We need the right-hand side member of a bench robot's base, 600 a year. It joins two upright end plates whose facing surfaces are 500 mm apart, and carries a column on its outside.

Datum: front end, outer face, mid-height. Depth runs inward, y rearward, z up.

- End plates: M5 screws at depth 22.5, z ±27; a 4 mm dowel at depth 15, z −48. The screws also carry the protective earth through this part, so their threads must be bare metal.
- Column: M5 screws at y 405 and 481, z ±38; 4 mm dowels at y 395 and 491, z 48. It brings 100 N down and 6 N m of sideways tilt.
- Feet: M5 from below, depth 16, y 40 and 460. Their seat is z −54.
- Lid: 1.5 mm sheet, underside at z 50.4, edge at depth 26.5, slid in from the rear.
- Two cable clips inside, for a 230 V lead: M4 at y 125 and 355, z 27.

A tray edge lies 32 mm in from the outer face. Dry workshop.

The joints sit at constant heights along a straight 500 mm member, so an extruded section can carry most of them. I use 6063-T6, 30 mm thick, which leaves 2 mm to the tray, and 108 mm high.

Two T-slots in the outer face, 76 mm apart, take slot nuts for the column. A tilt of 6 N m pulls 6 / 0.076 = 79 N on one pair of screws, about 40 N each, which is little for M5. Two dowel holes above the upper slot set the column's place, because slot nuts alone would let it slide.

The faces are 3 mm thick over a 60 mm wide hollow, and 2.4 mm under the two flutes in the inner face. Solid bosses in its corners take the end screws, 14 mm of thread, and the clip screws from inside. The foot screws go through 11.2 mm of solid metal at the lower edge. A groove 2 mm wide and 4 mm deep holds the lid without screws along its length.

The bars are anodised before they are sawn. After sawing, only drilling, tapping and reaming remain. So the threads stay bare for the earth, and the dowel holes keep their 4.02 mm; anodised afterwards, the threads would insulate and the holes would lose about 0.01 mm, enough to jam a dowel.

The part in CadQuery (millimetres):

```python
"""Base side right."""

import cadquery as cq

BASE_H = 108
BASE_FRONT, BASE_L = 65, 500  # this part's front end, from the robot's front as BRIDGE_Y is, and its length
BRIDGE_Y = 508
DOWEL_D, DOWEL_L, DOWEL_FIT, DOWEL_ROOM, DOWEL_LEAD = 4, 10, 0.02, 1, 0.3  # ISO 2338, in blind holes at each joint that sets an axis
DOWEL_DEEP = DOWEL_L / 2 + DOWEL_ROOM
FRAME_T, FRAME_WALL, FRAME_EDGE = 30, 3, 1.5
SLOT_OFF, SLOT_W, SLOT_LIP, SLOT_INNER, SLOT_DEEP, SLOT_BEVEL = 38, 6.2, 3, 11.2, 9.2, 2  # T-slot 6, for slot nuts M5
DUCT_W = 60  # the hollow between the two faces
CELL_FROM, CELL_SPAN = 12, (32.5, 42.8)  # hollows behind the slots
PORT_AT, PORT_BOSS = (22.5, 27), 9  # solid bosses, drilled for the end screws
FRAME_DOWEL = 48  # from the profile's middle, in the solid strip outside each slot
DECK_DROP, GROOVE_W, GROOVE_DEEP = 3.6, 2, 4  # the groove that holds a deck
FLUTE_OFF, FLUTE_W, FLUTE_DEEP = 21, 2, 0.6
FOOT_IN, FOOT_END = 16, 40  # the tray passes between the feet
CLIP_YS = (125, 355)
THREAD_PITCH = {2.5: 0.45, 3: 0.5, 4: 0.7, 5: 0.8}
PX = (1, 0, 0)
NX = (-1, 0, 0)
PY = (0, 1, 0)
NY = (0, -1, 0)
UP = (0, 0, 1)
BOTH = (-1, 1)


def pair(pitch, middle=0):
    return [middle - pitch / 2, middle + pitch / 2]


def grid(xs, ys, zs):
    return [(x, y, z) for x in xs for y in ys for z in zs]


def mirrored(half):
    """The corners of one half, and of its image in the y axis."""
    return [*half, *[(-x, y) for x, y in half[::-1]]]


def patch(deep, zs):
    """A full-length bar; its depth is measured from the slotted face."""
    return (
        cq.Workplane("XZ")
        .moveTo(-sum(deep) / 2, sum(zs) / 2)
        .rect(abs(deep[1] - deep[0]), abs(zs[1] - zs[0]))
        .extrude(-BASE_L)
    )


def outline(corners):
    return cq.Workplane("XZ").polyline(corners).close().extrude(-BASE_L)


def drill(body, at, way, d, depth):
    for p in at:
        body = body.cut(cq.Workplane(obj=cq.Solid.makeCylinder(d / 2, depth, cq.Vector(*p), cq.Vector(*way))))
    return body


def tapped(body, size, at, way, depth, through=False):
    body = drill(body, at, way, size, depth)
    if not through:
        pitch = THREAD_PITCH[size]
        body = drill(body, at, way, round(size - pitch, 2), depth + 3 * pitch)
    return body


def dowel_holes(body, at, way):
    """A dowel is pressed into one piece, and slips into the other."""
    d, sink_d = DOWEL_D + DOWEL_FIT, DOWEL_D + 2 * DOWEL_LEAD
    body = drill(body, at, way, d, DOWEL_DEEP)
    for p in at:
        lead = cq.Solid.makeCone(sink_d / 2, d / 2, (sink_d - d) / 2, cq.Vector(*p), cq.Vector(*way))
        body = body.cut(cq.Workplane(obj=lead))
    return body


slot = mirrored([
    (SLOT_W / 2, 0),
    (SLOT_W / 2, SLOT_LIP),
    (SLOT_INNER / 2, SLOT_LIP),
    (SLOT_INNER / 2, SLOT_DEEP - SLOT_BEVEL),
    (SLOT_INNER / 2 - SLOT_BEVEL, SLOT_DEEP),
])
half, inner = BASE_H / 2, FRAME_T - FRAME_WALL

# the profile
side = (
    patch((0, FRAME_T), (-half, half))
    .edges("|Y and (<Z or >X)")
    .fillet(FRAME_EDGE)
    .cut(patch((FRAME_WALL, inner), pair(DUCT_W)))
)
for s in BOTH:
    side = (
        side
        .cut(outline([(-deep, s * SLOT_OFF + across) for across, deep in slot]))
        .cut(patch((CELL_FROM, inner), [s * z for z in CELL_SPAN]))
        .union(patch((PORT_AT[0] - PORT_BOSS / 2, inner), (s * (PORT_AT[1] - PORT_BOSS / 2), s * DUCT_W / 2)))
        .cut(patch((FRAME_T - FLUTE_DEEP, FRAME_T), pair(FLUTE_W, s * FLUTE_OFF)))
    )
side = (
    side
    .cut(outline([(-FRAME_T / 2 + across, half - deep) for across, deep in slot]))
    .cut(patch((FRAME_T - GROOVE_DEEP, FRAME_T), (half - DECK_DROP, half - DECK_DROP + GROOVE_W)))
)

# end plate screws and dowels
for y, way in ((0, PY), (BASE_L, NY)):
    side = tapped(side, 5, grid([-PORT_AT[0]], [y], pair(2 * PORT_AT[1])), way, 14)
    side = dowel_holes(side, [(-FRAME_T / 2, y, -FRAME_DOWEL)], way)

# column dowels
side = dowel_holes(side, grid([0], pair(2 * FRAME_DOWEL, BRIDGE_Y - BASE_FRONT), [FRAME_DOWEL]), NX)

# foot screws
side = tapped(side, 5, grid([-FOOT_IN], (FOOT_END, BASE_L - FOOT_END), [-half]), UP, half - CELL_SPAN[1], True)

# clip screws
side = tapped(side, 4, grid([-FRAME_T], CLIP_YS, [PORT_AT[1]]), PX, 7)

result = side
```
